Each long side of a robot cell's guard has a lift-out window that stands on a sill. The sill ties the guard's wall to the deck and holds two upright pins that keep the window's foot from being pushed out. We need 120 a year.

Datum: the middle of the window, and the wall's outer face.
- The wall is 2 mm steel; corner posts stand 916 mm apart.
- The 8 mm pins stand 377 mm to either side, 17 mm in from the datum face.
- The deck below has M6 threads at 0 and ±300 mm, 31.5 mm in.
- The window's lower bar covers the sill to 26 mm in.

If the arm runs into the window, allow 2,200 N outward on each pin. By then the window may have lifted, so the force acts 12 mm above the sill. The guard is welded and coated.

The pins' seats decide the sill. With 2,200 N acting 12 mm above it, a 12 mm deep seat sees 2,200 / (8 x 12) = 23 MPa from the force and 6 x 2,200 x 18 / (8 x 12²) = 206 MPa from tilting. Together that is 229 MPa, just under the 235 MPa yield of S235. A 10 mm bar would see 308 MPa. There is no margin, so an impact test has to confirm it.

Flat bar 35 x 12 mm is sawn to 916 mm, fits between the posts and is welded to the skin. The pin holes are reamed through for a press fit.

The deck screws get 6.6 mm clearance holes. Their 10 mm heads begin 26.5 mm in, half a millimetre behind the window's bar, so the window comes down past them. The sill's inner edge, 37 mm in, leaves 2.2 mm of metal behind each hole.

The model, in build123d:

```python
"""Long sill."""

import math
from functools import cache
from build123d import *

CLEAR = {3: 3.4, 4: 4.5, 5: 5.5, 6: 6.6, 8: 9, 16: 17.5}
GUARD_X0 = -750
GUARD_X1 = 270
SKIN = 2
SILL_W, SILL_T, SILL_SCREW_IN, SILL_SCREWS = 35, 12, 31.5, (-300, 0, 300)
LONG_WINDOW = GUARD_X1 - GUARD_X0 - 106
HOLD_IN = 80
HOLD_Y = 17
SILL_PIN = 8
CUT = Mode.SUBTRACT
ORIGIN = [(0, 0)]


def pad(length, width, z0, z1, points=ORIGIN, r=0, plane=Plane.XY, mode=Mode.ADD, taper=0):
    """Rectangles round the points, extruded from z0 to z1."""
    with BuildSketch(plane.offset(z0)) as outline:
        with Locations(*points):
            RectangleRounded(length, width, r) if r else Rectangle(length, width)
    extrude(outline.sketch, abs(z1 - z0), dir=plane.z_dir * math.copysign(1, z1 - z0), mode=mode, taper=taper)


def block(x0, x1, y0, y1, z0, z1, r=0, mode=Mode.ADD):
    pad(x1 - x0, y1 - y0, z0, z1, [((x0 + x1) / 2, (y0 + y1) / 2)], r, mode=mode)


def boss(diameter, z0, z1, points=ORIGIN, plane=Plane.XY, mode=Mode.ADD):
    with BuildSketch(plane.offset(z0)) as outline:
        with Locations(*points):
            Circle(diameter / 2)
    extrude(outline.sketch, abs(z1 - z0), dir=plane.z_dir * math.copysign(1, z1 - z0), mode=mode)


def bore(diameter, z0, z1, points=ORIGIN, plane=Plane.XY):
    boss(diameter, z0, z1, points, plane, CUT)


def holds(width):
    return [u * (width / 2 - HOLD_IN) for u in (-1, 1)]


@cache
def make_sill(width):
    with BuildPart() as sill:
        block(-width / 2 - 1, width / 2 + 1, SKIN, SKIN + SILL_W, -SILL_T, 0)
        bore(CLEAR[6], -SILL_T, 0, [(u, SILL_SCREW_IN) for u in SILL_SCREWS])
        bore(SILL_PIN, -SILL_T, 0, [(x, HOLD_Y) for x in holds(width)])
    return sill.part


result = make_sill(LONG_WINDOW)
```
